Shoes and luggage knock against the side of a delivery robot's base, which this shell covers between z 28 and 230, with its skin 205 mm from the centre line. From the robot's centre at floor level (X outward, Y rearward), it is held from below by M4 screws under a steel plate at z 32 (x 189, y ±128) and under a deck at z 200 (x 186, y ±152); the tyre's outer face is at x 192.5, from y −95 to 45 and up to z 140. Ahead of it a bumper shell, its inner wall at x 202, ends at y −182 and moves 8 mm back when touched, and the gap must stay covered; a fixed rear shell starts at y 172, and 4,000 pieces a year serve both sides.

The four screw points are symmetrical about mid-length, so one moulding can serve either side if I make both ends alike. That halves the tools. PC-ABS takes knocks better than plain ABS.

The skin is 3 mm thick and ends at y ±171, which leaves 3 mm to the bumper when it is pressed home. Strips 2.5 mm thick run on at each end to y ±184. They lie 2 mm inside the bumper's wall and reach 2 mm past its resting edge. The gap is as tall as the shell: straight strips from z 40 to 218 would leave 12 mm of it open at the top and 12 mm at the foot, where it closes from 11 mm to 3 mm when the bumper is touched, and could pinch a finger that reaches in. So the strips follow the skin round both edges, from z 33 to 225, still 2 mm inside the bumper's inner face, and turn in to x 196, in line with the foot lip. What is left outside them is a groove 5 mm deep: a finger can't pass through it, but a fingertip pressed into it can still be nipped.

The foot lip is 9 mm deep and stops at x 196, 3.5 mm from the tyre. Four ribs, 1.8 mm wide and 5 mm high, stiffen the flat side. Four tabs reach under the plate and the deck; their holes are drilled in a jig after moulding.

The model, in CadQuery:

```python
"""Base side shell."""

import math
import cadquery as cq

HALF_W = 205
WALL = 3
RIB = 1.8
DRAFT, LOW_DRAFT = 1, 0.6
BASE_Z0, BASE_Z1, BASE_EDGE = 28, 230, 8
BASE_LIP, BASE_FOOT, BASE_SIDE_Y = 12, 9, 171
LAP_X, LAP_Y, LAP_T, LAP_TIP = 200, 184, 2.5, 196  # the side shells run on behind the bumper's gap, and turn in to the tip at its top and foot
GROOVE_Z, GROOVE_W, GROOVE_DEEP = 62, 2, 1
CLEAR = {3: 3.4, 3.5: 4, 4: 4.5, 5: 5.5, 6: 6.6, 8: 9}
BOTTOM_Z = 32
DECK_Z = 200
SIDES = (-1, 1)
FAR = 1100

SIDE_FOOT_TAB = (189, 128)
SIDE_TOP_TAB = (186, 152)


def slope(degrees):
    return math.tan(math.radians(degrees))


def block(x0, x1, y0, y1, z0, z1):
    return cq.Workplane("XY").box(x1 - x0, y1 - y0, z1 - z0, centered=False).translate((x0, y0, z0))


def tab(screw, reach):
    """A lug, reach from its wall to its screw."""
    x, y, z = screw
    lean = slope(LOW_DRAFT)
    root, tip = [(width, WALL - 2 * (u + 3) * lean) for u, width in ((-reach, 20), (6, 16))]
    return (
        cq.Workplane("YZ", origin=(x + reach, y, z + WALL / 2 - 3 * lean))
        .rect(*root)
        .workplane(offset=-(reach + 6))
        .rect(*tip)
        .loft(ruled=True)
    )


def shell_screws(foot, top):
    """Where the screws bear on a shell's tabs, under the bottom plate and under the deck."""
    return [(x, side * y, z - WALL) for (x, y), z in ((foot, BOTTOM_Z), (top, DECK_Z)) for side in SIDES]


SIDE_SHELL_SCREWS = shell_screws(SIDE_FOOT_TAB, SIDE_TOP_TAB)


def side_section(inset, half_length):
    """The side shell's front view, set in from its skin, run out to both ends. It widens toward the robot, for draft."""
    lean = 2 * BASE_LIP * slope(DRAFT)
    x0, x1, z0, z1 = HALF_W - 2 * BASE_LIP, HALF_W - inset, BASE_Z0 + inset, BASE_Z1 - inset
    return (
        cq.Workplane("XZ")
        .polyline([(x0, z0 - lean), (x1, z0), (x1, z1), (x0, z1 + lean)])
        .close()
        .extrude(half_length, both=True)
        .edges("|Y")
        .fillet(BASE_EDGE - inset)
    )


def side_laps():
    """The strips behind the gaps at both ends. They follow the skin round its top and bottom edges."""
    inset, root_y = HALF_W - LAP_X, BASE_SIDE_Y - LAP_T
    middle = [(LAP_TIP, -root_y - 0.2), (HALF_W, -root_y), (HALF_W, root_y), (LAP_TIP, root_y + 0.2)]
    return (
        side_section(WALL / 2, BASE_SIDE_Y)  # roots them in the wall
        .union(side_section(inset, LAP_Y))
        .cut(side_section(inset + LAP_T, FAR))
        .cut(cq.Workplane("XY").polyline(middle).close().extrude(FAR))
        .cut(block(0, LAP_TIP, -FAR, FAR, 0, FAR))
    )


def side_shell_moulding():
    shell = (
        side_section(0, BASE_SIDE_Y)
        .cut(side_section(WALL, BASE_SIDE_Y))
        .cut(block(0, HALF_W - BASE_LIP, -FAR, FAR, 0, FAR))
        .cut(block(0, HALF_W - BASE_FOOT, -FAR, FAR, 0, GROOVE_Z))
        .cut(block(HALF_W - GROOVE_DEEP, FAR, -FAR, FAR, GROOVE_Z - GROOVE_W / 2, GROOVE_Z + GROOVE_W / 2))
    )
    ribs = (
        cq.Workplane("ZY", origin=(HALF_W - WALL, 0, 118))
        .pushPoints([(0, -135), (0, -45), (0, 45), (0, 135)])
        .rect(150, RIB)
        .extrude(5, taper=DRAFT)
    )
    shell = shell.union(ribs)
    for x, y, z in SIDE_SHELL_SCREWS:
        shell = shell.union(tab((x, y, z), HALF_W - x - (5 if z < BOTTOM_Z else 2.5)))
    return shell.union(side_laps())


shell = side_shell_moulding()
for x, y, z in SIDE_SHELL_SCREWS:
    shell = shell.cut(cq.Workplane("XY", origin=(x, y, z - 1)).circle(CLEAR[4] / 2).extrude(WALL + 2))

result = shell
```
